- Holds antennas and a camera bar above a small boat's electronics.
- Datum: the foot, on top of a crossbeam.
- The beam offers two 5.5 mm holes, 20 mm apart fore and aft. M5 screws come up through them and reach 11 mm into the post.
- A cross bar meets the inner face at 438 to 458 mm, and a lower one at 100 to 120 mm. Both use M5 fittings whose height the user may change.
- The top carries an antenna mount on M5 screws, also 20 mm apart, reaching up to 8 mm in. Antennas on top need to start at least 450 mm up.
- Top of the post no higher than 550 mm, for transport.
- A person may push with 75 N at 458 mm. Outdoors over fresh water.
- Yearly need: 20.

Adjustable cross bars ask for continuous slots, and the two end screws 20 mm apart match the cores of a 20 x 40 mm slot profile. The post is a 480 mm length of it in 6063-T6, sawn and anodised, with its 40 mm side fore and aft.

Both cores are tapped M5, 14 mm deep, at each end. That takes the 11 mm of screw from below and the antenna fixings above, and lets either end go down.

The push gives 75 N x 458 mm = 34 N m at the foot. Even on the profile's weaker axis, about 1,240 mm³, that is 28 MPa. Pushed fore or aft, the post pries about its short edge, and the far foot screw sees about 34 N m / 33 mm = 1.0 kN. Pushed sideways, it pries about its long edge, only 10 mm from both screws, and each sees about 34 N m / (2 x 10 mm) = 1.7 kN. Over 11 mm of M5 thread that is about 10 MPa of shear, a small part of what 6063-T6 bears, so the two screws suffice.

The model, in CadQuery:

```python
"""Post, lying along x with y forward. The origin is at its middle, so the foot is 240 from it, at either end."""

import cadquery as cq

GRID, SLOT_W, LIP, CORE_D = 20, 6.2, 1.6, 4.2
POST_L = 480
SIDES = (-1, 1)


def bar(points):
    """A prism as long as the post, with the given outline in y and z."""
    return cq.Workplane("YZ").polyline(points).close().extrude(POST_L / 2, both=True)


def profile():
    """Slot 6 profile, 20 high and 2 x 20 wide, along x."""
    h = GRID / 2
    side = [(SLOT_W / 2, h + 1), (SLOT_W / 2, h - LIP), (5.5, h - LIP), (5.5, 6.6), (2.8, 3.9)]
    slot = bar(side + [(-x, y) for x, y in side[::-1]])
    void = [(3, -8.2), (3, -5.9), (6.1, -2.8), (6.1, 2.8), (3, 5.9), (3, 8.2)]

    body = cq.Workplane("XY").box(POST_L, 2 * GRID, GRID).edges("|X").fillet(1.5)
    for y, angle in [(-h, 0), (-h, 180), (h, 0), (h, 180), (-h, 90), (h, -90)]:
        body = body.cut(slot.rotate((0, 0, 0), (1, 0, 0), angle).translate((0, y, 0)))
    body = body.cut(bar(void + [(-x, -y) for x, y in void]))
    body = (
        body.edges("|X")
        .filter(lambda e: abs(e.Center().y) < 2 * h - 1.55 or abs(e.Center().z) < h - 1.55)
        .fillet(0.4)
    )
    cores = (
        cq.Workplane("YZ")
        .pushPoints([(s * h, 0) for s in SIDES])
        .circle(CORE_D / 2)
        .extrude(POST_L / 2, both=True)
    )
    return body.cut(cores)


POST_TAP = 14

post = profile()
for end in (">X", "<X"):  # cores tapped M5
    post = (
        post.faces(end)
        .workplane(origin=(0, 0, 0))
        .pushPoints([(s * GRID / 2, 0) for s in SIDES])
        .hole(5, POST_TAP)
    )

result = post
```
